- Keeps ultraviolet from escaping between a lid and the frame that it closes on.
- Datum: the common outline of lid and frame, 620 x 540.
- Above: the lid's flat rim, 34 wide, to which this part is fixed.
- Below: the frame's flat top, 30 wide. The gap between the two faces is 8 when shut; slots in the lid's hinge leaves let the lid be set up to 1.5 higher or lower.
- The lid settles with only about 1.5 N at its front edge, so this part must not hold it up.
- It sees 395 nm light at its inner edge, and a few dozen closings a day.
- Needed: 200 a year.

With 1.5 N to close it, the lid cannot squeeze a seal. This one only has to fill the gap and shade it, so I make it 8 mm thick, the same as the gap, from soft closed-cell foam. Foam sheet can come out some tenths thicker, and close to the hinges that would prop the lid open, so the lid is set at its hinge slots until it just lies on the seal.

It is one ring. Four strips would have a joint at each corner where light could pass. A steel-rule die cuts it from sheet in one stroke, and such a die is cheap enough for 200 a year.

The band is 30 mm wide and starts 4 mm inside the outline. It ends level with the lid's rim and overlaps the frame by 26 mm. The outer corners have a 35 mm radius and the inner ones 6 mm, which keeps the band about 30 mm wide round the corner.

The part in FreeCAD (millimetres):

```python
"""Light seal."""

import FreeCAD as App
import Part
from FreeCAD import Vector

W = 620
D = 540
BED_T = 6
BED_W = 15
GLASS_IN = 14
SEAL_T, SEAL_W, SEAL_IN, SEAL_R = 5, 6, 19, 12
RIM = 34
BORDER_T, BORDER_IN, BORDER_R = 8, 4, 35
RINGS = {  # inset, width, thickness, outer and inner radius
    "Glass bed": (GLASS_IN + 1, BED_W, BED_T, 0.5, 0.5),  # four butted lengths
    "Vacuum seal": (SEAL_IN, SEAL_W, SEAL_T, SEAL_W + SEAL_R, SEAL_R),  # one length, its ends bonded; drawn free, 260 N squeeze it 36%
    "Light seal": (BORDER_IN, RIM - BORDER_IN, BORDER_T, BORDER_R, 6),  # it only shades: it lies on the frame and is not squeezed
}
name = "Light seal"


def rounded_box(length, depth, height, radius):
    box = Part.makeBox(length, depth, height, Vector(-length / 2, -depth / 2, 0))
    corners = [e for e in box.Edges if e.BoundBox.ZLength > height / 2]
    return box.makeFillet(radius, corners)


inset, width, thickness, outer_r, inner_r = RINGS[name]
outer = rounded_box(W - 2 * inset, D - 2 * inset, thickness, outer_r)
inner = rounded_box(W - 2 * (inset + width), D - 2 * (inset + width), thickness, inner_r)
ring = outer.cut(inner)

result = ring
Part.show(result)
```
